Fine focus on a microscope starts with a small gear on a 2.5 mm stainless shaft that runs through the coarse knob. Distances are outward from the hub face inside that knob.
- Drives an acetal wheel: 68 teeth, module 0.3, profile shift -0.3, axis 12.45 mm away, face from 3.5 to 5.5 mm.
- A second wheel turns close by, up to 2.8 mm from the hub face, or 2.9 mm with its end float; its teeth come within 1.6 mm of the shaft's axis.
- The knob's inner face is at 14.5 mm.
- The shaft floats 0.3 mm each way, and the drive must not suffer.
- Torque: 2 N mm, limited by the drag springs. The gear must never slip on the shaft.
- Quantity: 3,000 a year.

With 12.45 mm between the axes and module 0.3 the pair has 2 x 12.45 / 0.3 = 83 teeth, so this gear gets 15. Its profile shift of +0.3 balances the wheel's -0.3 and keeps so few teeth from being undercut.

The load is tiny: 2 / 2.25 = 0.9 N at the teeth, or 0.9 / (2 x 0.3 x 0.4) = 4 MPa. Brass is ample and quick to turn and hob.

A bore of 2.47 mm makes a press fit on the shaft, with no room needed for a set screw. Under the tooth roots 0.73 mm of brass remains.

The gear is 5 mm long although the wheel is only 2 mm wide. That gives the press fit its grip. Set 3.2 mm from the hub face, it covers the wheel's face even with the shaft 0.3 mm out, but with the shaft 0.3 mm in it starts at 2.9 mm, where the second wheel can touch it. So it is pressed on 3.3 mm from the hub face instead: that leaves 0.1 mm to the second wheel, and with the shaft 0.3 mm out 1.9 mm of the wheel's 2 mm still mesh. The model below holds only the gear, measured from its own end.

CAD program (CadQuery, mm):

```python
"""Sun pinion. z = 0 on its own end toward the hub, which is pressed on 3.3 from the hub face."""

from math import acos, cos, degrees, pi, radians, sin, tan
import cadquery as cq

PRESS = 0.03  # metal in metal
FINE_MODULE, SHIFT = 0.3, 0.3
SUN = 15
SUN_PINION = (FINE_MODULE, SUN, 0, 5, SHIFT)
FINE_SHAFT_D = 2.5


def polar(r, angle):
    return r * cos(radians(angle)), r * sin(radians(angle))


def gear(module, teeth, z0, z1, shift=0, phase=0):
    """Involute teeth, 20 degrees; one tooth points at phase."""
    angle, pitch_r = radians(20), module * teeth / 2
    base, root, tip = pitch_r * cos(angle), pitch_r + (shift - 1.25) * module, pitch_r + (shift + 1) * module
    start = max(base, root)
    middle = (start + tip) / 2

    def flank(r, k, side):
        roll = acos(min(1, base / r))
        half = (pi / 2 + 2 * shift * tan(angle) - 0.1) / teeth + tan(angle) - angle - tan(roll) + roll
        return polar(r, phase + 360 * k / teeth + side * degrees(half))

    profile = cq.Workplane("XY", origin=(0, 0, z0)).moveTo(*flank(root, 0, -1))
    for k in range(teeth):
        if k > 0:
            profile = profile.lineTo(*flank(root, k, -1))
        if root < base:
            profile = profile.lineTo(*flank(base, k, -1))
        profile = (
            profile.threePointArc(flank(middle, k, -1), flank(tip, k, -1))
            .lineTo(*flank(tip, k, 1))
            .threePointArc(flank(middle, k, 1), flank(start, k, 1))
        )
        if root < base:
            profile = profile.lineTo(*flank(root, k, 1))
    return profile.close().extrude(z1 - z0)


result = gear(*SUN_PINION).faces(">Z").workplane(origin=(0, 0, 0)).hole(FINE_SHAFT_D - PRESS)
```
